Between the two runs of a small rubber track stands an aluminium bracket, and this part keeps the upper run off it when a jolt throws the belt inward with about 100 N. The bracket's two cheeks are 9 mm thick with 65 mm between their middles, and can be drilled 9 mm deep from their top face; the belt's lugs, 32 mm wide and centred between the cheeks, pass just under 14 mm above that face. Water and grit reach everything here, and 240 a year are wanted.

A bridge over the two cheeks is enough if it always has a lug above it, and a bent wire makes one without any machining, though alone it is too short along the belt, as shown below. I take 4 mm stainless 304, which needs no coating that the lugs could rub off.

The wire stands 8 mm above the cheeks at its top, and a 2 mm plate on it brings the bridge to 10 mm, so the lugs clear it by nearly 4 mm over the wire in normal running and touch it only when the belt is thrown in. The bends have 6 mm radius at the wire's middle, which leaves 53 mm straight, well over the lugs' 32.

Along the belt a bare wire would miss its purpose. The lugs are 12 mm high and come every 33.7 mm, with tips 7 mm long, so gaps of 26.7 mm pass over a wire of 4 mm. A lug 10 mm to one side of the wire misses it and can still land on the bracket, which is 22 mm long there. So the plate, of 2 mm stainless 304, is 34 mm along the belt and 40 mm across, and the edges that the lugs run onto are rounded. It is TIG-welded on along both sides of the wire, and the clip is pickled afterwards. Then there is always a lug over it. The belt slopes, and comes 1.6 mm lower at one end of the plate, but still clears it there by over 2 mm. That leaves room for the track's tensioner, which in one setting brings the lugs about 1.4 mm lower at that end.

If the legs are taken as mere supports, 100 N spread over a lug bends the wire with 100 x 12.25 = 1,225 N·mm. On a section modulus of 6.3 mm³ that is 195 MPa for the wire alone, and the plate, nearly twice as stiff, takes over half of it. Welding on the plate softens the wire there to a yield of about 205 MPa, and a lug at the plate's edge presses 17 mm to one side of the wire. Just beside the plate the wire then takes 50 x 12.5 = 625 N·mm of bending, or 99 MPa, and half of 100 x 17 = 1,700 N·mm as twist, or 68 MPa; together that counts as 154 MPa. The same 850 N·mm bends each leg at its cheek with 135 MPa, so the clip bears the load with its plate too. Each leg goes 9 mm into its cheek, the full depth allowed, and is held there by retaining compound.

The model, in OpenSCAD:

```openscad
// Track clip.

$fn = 96;

SUPPORT_L = 74;
SUPPORT_CHEEK = 9;
CLIP_D = 4;
CLIP_DEPTH = 9;
CLIP_H = 6;
CLIP_BEND = 6;
PLATE_L = 34;  // along the belt: over one pitch of the lugs
PLATE_W = 40;
PLATE_T = 2;
PLATE_EDGE = 1;
WELD_W = 3;
CLIP_SPAN = SUPPORT_L - SUPPORT_CHEEK;

end = CLIP_SPAN / 2;
top = CLIP_H + CLIP_D / 2;
eps = 0.01;

// One leg of the wire with its bend, on the +x side
module leg() {
    translate([end, -CLIP_DEPTH, 0])
        rotate([-90, 0, 0])
            cylinder(d = CLIP_D, h = CLIP_DEPTH + CLIP_H - CLIP_BEND + eps);
    translate([end - CLIP_BEND, CLIP_H - CLIP_BEND, 0])
        rotate_extrude(angle = 90)
            translate([CLIP_BEND, 0])
                circle(d = CLIP_D);
}

module wire() {
    leg();
    mirror([1, 0, 0]) leg();
    translate([0, CLIP_H, 0])
        rotate([0, 90, 0])
            cylinder(d = CLIP_D, h = 2 * (end - CLIP_BEND + eps), center = true);
}

module plate() {
    rotate([90, 0, 90])
        linear_extrude(PLATE_W, center = true)
            hull() {
                translate([top, -PLATE_L / 2])
                    square([PLATE_T - PLATE_EDGE, PLATE_L]);
                for (s = [-1, 1])  // where the lugs run on
                    translate([top + PLATE_T - PLATE_EDGE, s * (PLATE_L / 2 - PLATE_EDGE)])
                        circle(PLATE_EDGE);
            }
}

union() {
    wire();
    translate([0, top, 0])  // the weld, which fills the corners between wire and plate
        cube([PLATE_W, PLATE_T, WELD_W], center = true);
    plate();
}
```
